The rear half of a small doll's head, 100 a year, closes against a face half in the plane of the nod axis. From the middle of that axis, rear +y, the joint line is 28 mm wide and runs from 4.4 mm below, where the neck's opening cuts it off, to 22.4 mm above. A bracket inside nods the head by ±25°: its stem is 5 mm wide with its rear face at y 2, carries a 1.6 mm peg at z 7.5 that ends at y 4, and has a hole at z 11 for a 1.7 mm screw that runs on into the face. Below, the neck ends in a bowl of 8 mm radius about the nod axis, which the head must clear throughout. For its looks the head may reach 14 mm behind the axis.

The head should be light, so this half is a 1 mm skin, 12 mm deep behind the axis, powder-printed in PA12 with its outside up and dyed blue.

A solid boss, 5.6 mm wide, comes forward from the back wall and bears on the bracket's stem at y 2. It has a 1.8 mm hole for the peg, which locates the half, and a 2 mm hole for the screw. The screw's head sits at the bottom of a 3.6 mm well at y 4, so it is sunk out of sight and clamps both halves and bracket together.

Underneath, the opening is cut to a sphere of 8.4 mm radius about the nod axis. The bowl is concentric with it, so at least 0.4 mm stays free through the nod.

Fine seams, 0.4 mm wide and at most 0.2 mm deep, decorate sides and crown.

CAD program (CadQuery, mm):

```python
"""Head back."""

import math
import cadquery as cq

CLEAR_17 = 2
SKIN = 1
GAP = 0.2
HEAD = [(-5.8, -4, 4, -6, 1, 2), (-4.7, -7.6, 7.6, -10, 4, 2.3), (-3, -10.2, 10.2, -12.5, 6, 2.5), (3, -12.7, 12.7, -13.5, 10.3, 2.5),
        (10, -14, 14, -14.3, 12, 2.4), (15, -13, 13, -13.5, 11.2, 2.3), (18.5, -10.3, 10.3, -11, 9, 2.2), (21, -6.3, 6.3, -7, 5.2, 2), (22.4, -1, 1, -2, 0, 2)]
SEAM_W, SEAM_DEPTH, BRANCH_DEPTH = 0.4, 0.2, 0.15  # a seam that ends in another is the shallower
HEAD_SIDE, CROWN = [(-2.7, 397), (0.3, 391), (4.7, 384), (10, 380), (18.3, 376)], [(18.2, 354), (18.2, 376)]
BOWL_R = 8
HEAD_SCREW_Z = 11
HEAD_PEG_Z = 7.5
SCREW_WELL = 3.6


def polar(r, degrees):
    return r * math.cos(math.radians(degrees)), r * math.sin(math.radians(degrees))


def eased(rows, count):
    """Rows at even steps, on curves that pass through the given ones and never overshoot them."""
    steps = [math.hypot(b[0] - a[0], max(abs(v - u) for u, v in zip(a[1:5], b[1:5]))) for a, b in zip(rows, rows[1:])]
    rates = [[(v - u) / h for u, v in zip(a, b)] for a, b, h in zip(rows, rows[1:], steps)]
    slopes = [rates[0], *([2 * p * q / (p + q) if p * q > 0 else 0 for p, q in zip(a, b)] for a, b in zip(rates, rates[1:])), rates[-1]]
    out = []
    for i in range(count):
        s, k = i * sum(steps) / (count - 1), 0
        while k < len(steps) - 1 and s > steps[k]:
            s, k = s - steps[k], k + 1
        t, h = s / steps[k], steps[k]
        out.append([(1 + 2 * t) * (1 - t) ** 2 * a + t * (1 - t) ** 2 * h * p + t * t * (3 - 2 * t) * b + t * t * (t - 1) * h * q
                    for a, b, p, q in zip(rows[k], rows[k + 1], slopes[k], slopes[k + 1])])
    return out


def inside(rows, wall, start, end):
    """The rows of the room that a wall leaves in a skin, from start to end."""
    fine, out = eased(rows, 400), []
    for k in range(13):
        s = start + (end - start) * (1 - math.cos(math.pi * k / 12)) / 2
        near = [(r, math.sqrt(wall ** 2 - (r[0] - s) ** 2)) for r in fine if abs(r[0] - s) < wall]
        sides = [max(r[i] + w for r, w in near) if i % 2 == 1 else min(r[i] - w for r, w in near) for i in range(1, 5)]
        out.append((s, *sides, max(near, key=lambda pair: pair[1])[0][5]))
    return out


def on_section(row, degrees):
    """A point of the outline between four sides; fullness 2 is an ellipse, 4 a rounded square."""
    (station, u0, u1, v0, v1, fullness), (c, s) = row, polar(1, degrees)
    r = (abs(c) ** fullness + abs(s) ** fullness) ** (-1 / fullness)
    return cq.Vector((u0 + u1 + (u1 - u0) * r * c) / 2, (v0 + v1 + (v1 - v0) * r * s) / 2, station)


def section(row):
    points = [on_section(row, 67.5 + 22.5 * k) for k in range(16)]
    return cq.Wire.assembleEdges([cq.Edge.makeSpline(points, periodic=True, parameters=list(range(17)))])


def skin(rows, count=18):
    """A smooth solid through the rows."""
    return cq.Workplane(obj=cq.Solid.makeLoft([section(row) for row in eased(rows, count)]))


def rows_at(rows, stations):
    fine = eased(rows, 400)
    pairs = [next(pair for pair in zip(fine, fine[1:]) if pair[1][0] >= station) for station in stations]
    return [[u + (v - u) * (station - a[0]) / (b[0] - a[0]) for u, v in zip(a, b)] for station, (a, b) in zip(stations, pairs)]


def seam(rows, points, depth=SEAM_DEPTH, count=12):
    """The cutter of a fine groove along a skin, through points (station, degrees)."""
    chart = cq.Edge.makeSpline([cq.Vector(station, degrees / 5, 0) for station, degrees in points])
    wires = []
    for k in range(count + 1):
        place, way = chart.positionAt(k / count), chart.tangentAt(k / count)
        row, next_row = rows_at(rows, (place.x, place.x + 0.01))
        here = on_section(row, 5 * place.y)
        up, round_it = on_section(next_row, 5 * place.y) - here, on_section(row, 5 * place.y + 0.05) - here
        out = round_it.cross(up).normalized()
        side = (up * way.x + round_it * way.y).cross(out).normalized() * (SEAM_W / 2)
        corners = [here + side * s + out * h for s, h in ((1, -depth), (1, 0.4), (-1, 0.4), (-1, -depth))]
        wires.append(cq.Wire.makePolygon(corners, close=True))
    return cq.Workplane(obj=cq.Solid.makeLoft(wires))


def mirrored(points):
    return [(station, 540 - degrees) for station, degrees in points]


room = skin(inside(HEAD, SKIN, HEAD[0][0] + SKIN + GAP, HEAD[-1][0] - SKIN - GAP), count=22)
boss = (
    cq.Workplane("XZ", origin=(0, 2, (HEAD_SCREW_Z + HEAD_PEG_Z) / 2 + 0.5))
    .slot2D(HEAD_SCREW_Z - HEAD_PEG_Z - 1 + 5.6, 5.6, 90)
    .extrude(-20)
)
room = room.cut(boss)

half = skin(HEAD, count=24)
for line in (HEAD_SIDE, mirrored(HEAD_SIDE)):
    half = half.cut(seam(HEAD, line, count=18))
for line in (CROWN, mirrored(CROWN)):
    half = half.cut(seam(HEAD, line, depth=BRANCH_DEPTH))
half = half.cut(room)
half = half.intersect(cq.Workplane("XY", origin=(0, 10, 10)).box(40, 20, 40))

# room to nod
half = half.cut(cq.Workplane("XY", origin=(0, 0, -10)).circle(BOWL_R - 0.2).extrude(10))
bowl = cq.Workplane("XY").sphere(BOWL_R + 0.4, angle1=-90, angle2=30)
half = half.cut(bowl.rotate((0, 0, 0), (0, 0, 1), -90))

peg_hole = (
    cq.Workplane("XY", origin=(0, 0, HEAD_PEG_Z))
    .polyline([(0, 2), (0.9 + GAP, 2), (0.9, 2 + GAP), (0.9, 4.5), (0, 4.5)])
    .close()
    .revolve(360, (0, 0), (0, 1))
)
half = half.cut(peg_hole)
half = half.cut(cq.Workplane("XZ", origin=(0, 2, HEAD_SCREW_Z)).circle(CLEAR_17 / 2).extrude(-2))
half = half.cut(cq.Workplane("XZ", origin=(0, 4, HEAD_SCREW_Z)).circle(SCREW_WELL / 2).extrude(-11))

result = half
```
